- Holds a hinged outlet cover shut, and keeps a pull ring on it.
- Datum: the cover's front edge and top face.
- The cover is 1.5 mm thick, with two 2.1 mm holes on its middle line, 6.5 and 19.5 mm behind the edge.
- Ring: 3 mm wire. Its straight side lies on the cover, 13 mm behind the edge, straight for 18 mm. It must swing freely.
- Catch, on the fixed base: its edge is 0.4 mm ahead of the datum and its underside 8.5 mm below. Above it a ramp leans back 20 degrees. Behind the edge there are 3 mm of free depth. The opening is 22 mm wide and open in front.
- A steel plate lies 15.5 mm below the datum.
- Snaps shut by hand; opens at 5 to 40 N on the ring.
- 5,000 a year, indoors.

Snap hook and ring holder can be one strip. It is spring steel, 0.4 x 16 mm, blanked and formed on a multi-slide, then blackened.

The tail arches over the ring's wire with 0.3 mm of play, and is riveted before and behind it. At 16 mm wide it fits on the ring's straight side.

In front, the strip runs 6 mm past the cover's edge, turns down, and slants back at 45 degrees to hook about 1.5 mm under the catch. The slant lets a pull on the ring spread the hook, so no release lever is needed. Below the hook the toe turns forward again, to ride down the ramp as the cover shuts.

Spreading the hook by 1.5 mm takes about 15 N by the strip's bending, at some 400 MPa, which is low for hardened strip. The pull on the ring should be 10 to 20 N, still to be measured.

CAD program (build123d, mm):

```python
"""Cover latch. A spring hook: it rides down the catch's ramp, snaps 1.5 under it, and lets go at 10 to 20 N on the ring.

The origin lies on the steel plate, 86 behind the brief's datum and 15.5 below it; +y points back, toward the hinge, and +z up."""

import math
from build123d import *

BASE_H = 14
COVER_T = 1.5
LATCH_T, LATCH_R, LATCH_W = 0.4, 1.6, 16
LATCH_LEG, LATCH_KNEE, LATCH_HOOK, LATCH_TOE = -92, 12.3, 7.7, 3.6
SADDLE_H, SADDLE_ANGLE, SADDLE_FOOT = 3.3, 60, 10  # the latch's tail arches over the pull ring
RING_Y = -73
RIVET_PITCH = 13
RIVET_HOLE = 2.1
RIVETS = [(0, RING_Y + s * RIVET_PITCH / 2) for s in (-1, 1)]
STRIP_CORNER = 1  # radius of the strip's corners, at both ends
SIDES = (-1, 1)


def folded(points, thickness, plane, radius=None):
    """The section of a bent sheet whose middle line runs through the points."""
    with BuildSketch(plane) as section:
        with BuildLine():
            FilletPolyline(*points, radius=(radius or thickness) + thickness / 2)
        trace(line_width=thickness)
    return section.sketch


def spring_strip(points, thickness, radius, width):
    """A bent strip, its width along x, with round corners at both ends."""
    ends = [Vector(s * width / 2, *points[k]) for s in SIDES for k in (0, -1)]
    with BuildPart() as strip:
        extrude(folded(points, thickness, Plane.YZ, radius), width / 2, both=True)
        fillet([strip.edges().sort_by_distance(end)[0] for end in ends], STRIP_CORNER)
    return strip.part


def drill(plane, spots, diameter, depth):
    """Holes square to the plane, reaching depth to both sides of it."""
    with BuildSketch(plane) as holes:
        with Locations(*spots):
            Circle(diameter / 2)
    extrude(holes.sketch, depth, both=True, mode=Mode.SUBTRACT)


LATCH_Z = BASE_H + COVER_T + LATCH_T / 2


def latch_line():
    slope = math.radians(SADDLE_ANGLE)
    rise = SADDLE_H + (LATCH_R + LATCH_T / 2) * (1 / math.cos(slope) - 1)
    run = rise / math.tan(slope)
    saddle = [(RING_Y + SADDLE_FOOT, LATCH_Z), (RING_Y + run, LATCH_Z), (RING_Y, LATCH_Z + rise), (RING_Y - run, LATCH_Z)]
    y, z = LATCH_LEG + LATCH_HOOK, LATCH_KNEE - LATCH_HOOK
    return [*saddle, (LATCH_LEG, LATCH_Z), (LATCH_LEG, LATCH_KNEE), (y, z), (y - LATCH_TOE, z - LATCH_TOE)]


LATCH_LINE = latch_line()

with BuildPart() as latch:
    add(spring_strip(LATCH_LINE, LATCH_T, LATCH_R, LATCH_W))
    drill(Plane.XY.offset(LATCH_Z), RIVETS, RIVET_HOLE, LATCH_T)

result = latch.part
```
